A solid-state relay in a furnace's base loses about 14 W, and this part must carry that heat into still room air at 30 °C while the relay's sole stays below 100 °C. It stands on the outside of an upright 2 mm rear panel, held by four M4 screws from inside at 70 mm across and 110 up, which also earth it to the panel through toothed washers under their heads; the relay reaches it through a cut-out and takes two M4 screws 47.6 apart, one above the other, on a line 5 mm from the pattern's centre toward the mains inlet. There is room for 94 x 170 mm, standing out 25, and 400 are made a year.

Still air moves only by rising, so the fins stand upright. That also suits an extrusion, which has one section over its whole length. I use 6063-T6, sawn to 165 mm and anodised black so that it radiates better.

The section is 82 mm wide and 25 deep, with nine 2 mm fins at 10 mm pitch. Fin flanks and the floors between them give about 0.067 m². At 7 W/m²K, 14 W warms that by some 30 K, so the sole would sit near 60 °C. That has to be measured. Touch sets this size, not the relay: the fins stand in the open behind the furnace, where anodised metal should stay below about 65 °C. A heat sink 130 mm long and 18 deep has only 0.036 m²; at 85 °C it would still suit the relay, but its fins would pass the touch limit by some 20 K. If the measured fins pass 65 °C after all, the rear panel's designer must put a hot-surface sign beside them.

The base is 6 mm thick. It spreads heat from the relay to the outer fins and gives the M4 screws their thread. All six holes go right through. They are tapped after anodising, because the film insulates and the four panel screws need bare thread to earth the heat sink. The pitch puts each one in an 8 mm gap between fins, so neither drill nor screw meets a fin.

CAD program (FreeCAD, mm):

```python
"""Heat sink. Upright fins toward +y; the screw holes come out between them."""

import FreeCAD as App
import Part
from FreeCAD import Vector


def grid(xs, ys):
    return [(x, y) for x in xs for y in ys]


def row(pitch, count):
    return [pitch * (k - (count - 1) / 2) for k in range(count)]


def at_y(points, y):
    return [Vector(x, y, z) for x, z in points]


AFT = Vector(0, 1, 0)
SINK_W = 82
SINK_L, SINK_H = 165, 25  # large enough to keep the fins below 65 C, as they can be touched
SINK_BASE = 6
FIN_T = 2
FIN_COUNT = 9
SINK_HOLES = grid(row(70, 2), row(110, 2))
SSR_HOLES = grid((5,), row(47.6, 2))


def holes(places, along, d, depth):
    return [Part.makeCylinder(d / 2, depth, place, along) for place in places]


base = Part.makeBox(SINK_W, SINK_BASE, SINK_L, Vector(-SINK_W / 2, 0, -SINK_L / 2))
fins = [
    Part.makeBox(FIN_T, SINK_H, SINK_L, Vector(x - FIN_T / 2, 0, -SINK_L / 2))
    for x in row((SINK_W - FIN_T) / (FIN_COUNT - 1), FIN_COUNT)
]
sink = base.multiFuse(fins).removeSplitter()
sink = sink.cut(holes(at_y(SINK_HOLES + SSR_HOLES, 0), AFT, 4, SINK_BASE))

result = sink
Part.show(result)
```
